Six rods cross a tabletop foosball game. A player slides and spins each one to move three figures. Positions are along the rod from its middle figure, with the handle on the minus side.

- Two plastic bearings of 13.15 mm bore hold it, centred 272 mm either side of the table's middle. It slides 79.5 mm each way from there.
- Figures with a 12.85 mm bore sit at −155, 0 and 155 mm. Each is fixed by a 3.5 mm tapping screw straight through the rod.
- The handle starts at −398 mm and takes 70 mm of rod. A 4 mm spring pin crosses both at −411 mm, in line with the screws.
- A cap on the other end seats at 392 mm. Its two 4.8 mm studs snap in at 385 mm, also in that line.
- Loads: 80 N down at the handle's tip, at −492 mm, with the rod pulled right out, and a twist of 3 N m.
- It must stay bright in sweaty hands. The whole table should be light to carry.
- 180,000 a year.

With the rod pulled out, the handle's tip is 300 mm beyond the bearing, so 80 N bends the rod with 24 N m. Solid bar would carry that but weighs 0.85 kg. A steel tube of 12.7 by 1.2 mm weighs 0.29 kg.

The weakest section is the outer figure's screw hole, which comes to within 40 mm of the bearing. With the hole at top and bottom, about 290 MPa acts there, against 355 at yield for S355.

The tube is cut to 860 mm, from −468 to 392, and chamfered 0.5 mm at both ends to start the press fits. All five cross holes lie in one plane, so one jig drills them. They are 2.9 mm for the screws, which cut their own thread, 4 mm for the pin and 5 mm for the cap's studs. None of them enters a bearing at any point of the stroke.

Chrome keeps the tube bright and smooth.

The model, in CadQuery:

```python
"""Rod."""

import cadquery as cq

ROD_D = 12.7  # 1/2 in tube
ROD_WALL, ROD_L = 1.2, 860
ROD_CHAMFER = 0.5
ROD_CAP_END = 392  # from the middle figure
FIGURE_PITCH = 155
FIGURE_YS = (-FIGURE_PITCH, 0, FIGURE_PITCH)
LOCK_D = 5
LOCK_FROM_END = 7
ROD_PILOT = 2.9
HANDLE_Y = 398
PIN_D = 4
PIN_AT = 13
ROD_HOLES = [*((y, ROD_PILOT) for y in FIGURE_YS), (-HANDLE_Y - PIN_AT, PIN_D), (ROD_CAP_END - LOCK_FROM_END, LOCK_D)]

rod = (
    cq.Workplane("XZ", origin=(0, ROD_CAP_END, 0))
    .circle(ROD_D / 2)
    .circle(ROD_D / 2 - ROD_WALL)
    .extrude(ROD_L)
    .edges(cq.selectors.RadiusNthSelector(-1))
    .chamfer(ROD_CHAMFER)
)
for y, d in ROD_HOLES:
    rod = rod.cut(cq.Workplane("YZ", origin=(0, y, 0)).circle(d / 2).extrude(ROD_D, both=True))

result = rod
```
